A sensor has to see that a landing gate is shut, and it needs something to hold it off the gate's guide post. The post is a 30 mm square steel tube. Take the middle of its front face, at the sensor's height, as datum. The sensor sits on a steel plate 4 mm thick and 40 mm high, which lies between 31 and 35 mm in front of the face. The plate's end stops at the plane of the post's inner side, 15 mm from the datum, and the sensor's axis is 82 mm beyond that. Its gap to the gate is only 4 mm, so it must not shift when knocked: allow 200 N on the sensor. Dry hall, 20 a year.

A stub of square tube, 30 x 30 x 2 mm and 50 mm long, does this with two saw cuts. It is as wide as the post, so its side lies in the plane where the sensor plate ends, and the plate butts against it.

The plate's front is 35 mm out. The other 15 mm give room for a weld on both sides of the plate.

A knock of 200 N on the sensor, 97 mm from the stub's axis, bends the stub by 19 N m, about 11 MPa. It is far stiffer than the 4 mm plate it carries, so the plate gives first. S235 matches post and plate for welding, and the stub is painted with them.

CAD program (OpenSCAD, mm):

```openscad
// Gate sensor arm.

$fn = 96;

GATE_POST = [30, 30, 2];
GATE_SENSOR_ARM_L = 50;

module rounded_rectangle(w, h, r) {
    offset(r = r)
        square([w - 2 * r, h - 2 * r], center = true);
}

// A hollow section to EN 10219.
module bar(w, h, wall) {
    difference() {
        rounded_rectangle(w, h, 2 * wall);
        rounded_rectangle(w - 2 * wall, h - 2 * wall, wall);
    }
}

linear_extrude(height = GATE_SENSOR_ARM_L)
    bar(GATE_POST[0], GATE_POST[1], GATE_POST[2]);
```
